A cover closes the greased gearbox that drives a vacuum robot's roller, and holds the outer ends of its shafts. Looking at positions as (forward, up) from the roller's axis and depths outward from the flat joint, the roller gear's 4.9 mm stub at (0, 0) reaches 1.9 mm out and turns at 1,200 rpm, and 2 mm gear pins at (-1.6, 17.9) and (3.8, 32.6) reach 3.1 mm out. The gear on the first pin runs 0.3 mm inside the joint and may have a moulding mark up to 0.6 mm high at 6 mm radius; 2.2 mm screws enter the case at (-17, 24), (12.5, 3.5) and (33.5, 39), and the case's rim follows a belt round circles of 9.5 mm at the roller, 15.3 and 15.2 mm at the pins and 14.5 mm at (18.7, 33.9). In a jam the first pin pushes with about 45 N and the stub with 20 N, a wheel housing stands 4.4 mm outside the joint, and the yearly need is 100,000.

Only 4.4 mm is free outside the joint, yet the pins reach 3.1 mm into it. A plate of that full depth would be thick and slow to cool. I make the plate 2 mm thick and add a 4.6 mm boss over each pin, which ends 3.9 mm out.

The pin holes are blind, 3.2 mm deep with a 0.7 mm floor, and chamfered so that both pins find their way in. The 0.4 mm chamfer leaves 2.7 mm of the pin's 3.1 mm to bear, so at 45 N the first pin presses with 45 / (2 x 2.7) = 8 MPa, which moulded nylon carries.

Nylon also serves as the bearing of the roller gear's stub, in a 5.1 mm hole. At 20 N that is about 2 MPa.

A ring groove, 0.6 mm deep and from 4.5 to 7.5 mm radius round the first pin, lets the gear's moulding mark pass.

CAD program (build123d, mm):

```python
"""Roller gear cover. x runs to the robot's right, y forward, z up from the floor under its centre.
The roller's axis lies at y = -20, z = 19, the flat joint at x = -87.6, and outward is -x. The idler is the gear on the first pin."""

import math
from build123d import *

WALL = 2.0
DRAFT = 0.6
GATE_POCKET = 0.6  # room for a gate's vestige
SMALL_CLEAR = 2.4
SMALL_BOSS = 4.6
SHIFT = 0.3
MOTOR_PINION = (0.5, 12, SHIFT)
FIRST_WHEEL, FIRST_PINION = (0.5, 48, -SHIFT), (0.6, 12, SHIFT)
IDLER_WHEEL = (0.6, 40, -SHIFT)
ROLLER_WHEEL = (0.6, 20, SHIFT)
IDLER_GATE_R = 6  # on the idler's web, over a ring groove of the cover
PIN_D = 2
SHORT_PIN = 14


def step(point, distance, angle):
    return point[0] + distance * math.cos(math.radians(angle)), point[1] + distance * math.sin(math.radians(angle))


def centres(a, b):
    return a[0] * (a[1] + b[1]) / 2


ROLLER_AT = (-20, 19)
ROLLER_WAYS = (95, 70, 5)
IDLER_AT = step(ROLLER_AT, centres(ROLLER_WHEEL, IDLER_WHEEL), ROLLER_WAYS[0])
ROLLER_FIRST_AT = step(IDLER_AT, centres(IDLER_WHEEL, FIRST_PINION), ROLLER_WAYS[1])
ROLLER_MOTOR_AT = step(ROLLER_FIRST_AT, centres(FIRST_WHEEL, MOTOR_PINION), ROLLER_WAYS[2])
DRIVE_X, DRIVE_DEPTH, DRIVE_PIN_FLOOR = -76, 11.6, 0.7
DRIVE_LOBES = [(*ROLLER_AT, 9.5), (*ROLLER_MOTOR_AT, 14.5), (*ROLLER_FIRST_AT, 15.2), (*IDLER_AT, 15.3)]
DRIVE_SCREWS = [(-37, 43), (-7.5, 22.5), (13.5, 58)]
CUT = Mode.SUBTRACT
ASIDE = Mode.PRIVATE


def discs(points, d):
    with BuildSketch() as sketch, Locations(*[tuple(p[:2]) for p in points]):
        Circle(d / 2)
    return sketch.sketch


def wrap(lobes, more=0.0):
    """The belt line round circles (x, y, r), which are listed anticlockwise."""
    pairs = list(zip(lobes, lobes[1:] + lobes[:1]))
    ways = [math.degrees(math.atan2(b[1] - a[1], b[0] - a[0]) - math.acos((a[2] - b[2]) / math.dist(a[:2], b[:2]))) for a, b in pairs]
    with BuildSketch() as sketch:
        with BuildLine():
            for k, (a, b) in enumerate(pairs):
                CenterArc(a[:2], a[2] + more, ways[k - 1], (ways[k] - ways[k - 1]) % 360)
                Line(step(a, a[2] + more, ways[k]), step(b, b[2] + more, ways[k]))
        make_face()
    return sketch.sketch


def level(axis, value):
    return {"z": Plane.XY.offset(value), "x": Plane.YZ.offset(value), "y": Plane.XZ.offset(-value)}[axis]


def pad(sketch, start, end, mode=Mode.ADD, axis="z", draft=DRAFT, r=0.0):
    """Extrudes an outline, or a list of them, from start to end along an axis, its walls leaning in toward the end, whose edges are rounded by r.
    The outline is drawn in (x, y) for z, in (y, z) for x, and in (x, z) for y."""
    first, last = level(axis, start), level(axis, end)
    way, solids = last.origin - first.origin, []
    for face in (f for s in (sketch if isinstance(sketch, list) else [sketch]) for f in s.faces()):
        solid = Solid.extrude(first * face, way)
        if draft and way.length > 2.5:
            walls = [f for f in solid.faces() if abs(f.normal_at().dot(first.z_dir)) < 0.5]
            solid = solid.draft(walls, Plane(first.origin, z_dir=way), draft)
        solids.append(solid.fillet(r, solid.edges().group_by(Axis(first.origin, way))[-1]) if r else solid)
    return Compound(solids) if mode == ASIDE else add(solids, mode=mode)


def bore(sketch, start, end, axis="z"):
    """A pin hole or a small seat, without draft."""
    pad(sketch, start, end, CUT, axis, draft=0)


def lead_in(points, d, mouth, deep, axis="z"):
    """A chamfer of 45 degrees on the mouths of holes; deep has the sign of the way in."""
    start, way = level(axis, mouth), level(axis, mouth + deep).origin - level(axis, mouth).origin
    add([Solid.make_cone(d / 2 + abs(deep), d / 2, abs(deep), Plane(start.from_local_coords(at), z_dir=way)) for at in points], mode=CUT)


DRIVE_JOINT_X = DRIVE_X - DRIVE_DEPTH

x0, x1, pin_end = DRIVE_JOINT_X, DRIVE_JOINT_X - WALL, DRIVE_X - DRIVE_PIN_FLOOR - SHORT_PIN - 0.1
with BuildPart() as cover:
    pad(wrap(DRIVE_LOBES, -0.11) + discs(DRIVE_SCREWS, SMALL_BOSS + 0.4), x0, x1, axis="x")
    pad(discs([ROLLER_FIRST_AT, IDLER_AT], 4.6), x1, pin_end - DRIVE_PIN_FLOOR, axis="x")
    bore(discs([ROLLER_FIRST_AT, IDLER_AT], PIN_D + 0.05), x0, pin_end, "x")
    lead_in([ROLLER_FIRST_AT, IDLER_AT], PIN_D + 0.05, x0, -0.4, "x")
    bore(discs([IDLER_AT], 2 * IDLER_GATE_R + 3) - discs([IDLER_AT], 2 * IDLER_GATE_R - 3), x0, x0 - GATE_POCKET, "x")  # the vestige of the idler's gate runs round in it
    bore(discs([ROLLER_AT], 5.1) + discs(DRIVE_SCREWS, SMALL_CLEAR), x0, x1, "x")

result = cover.part
```
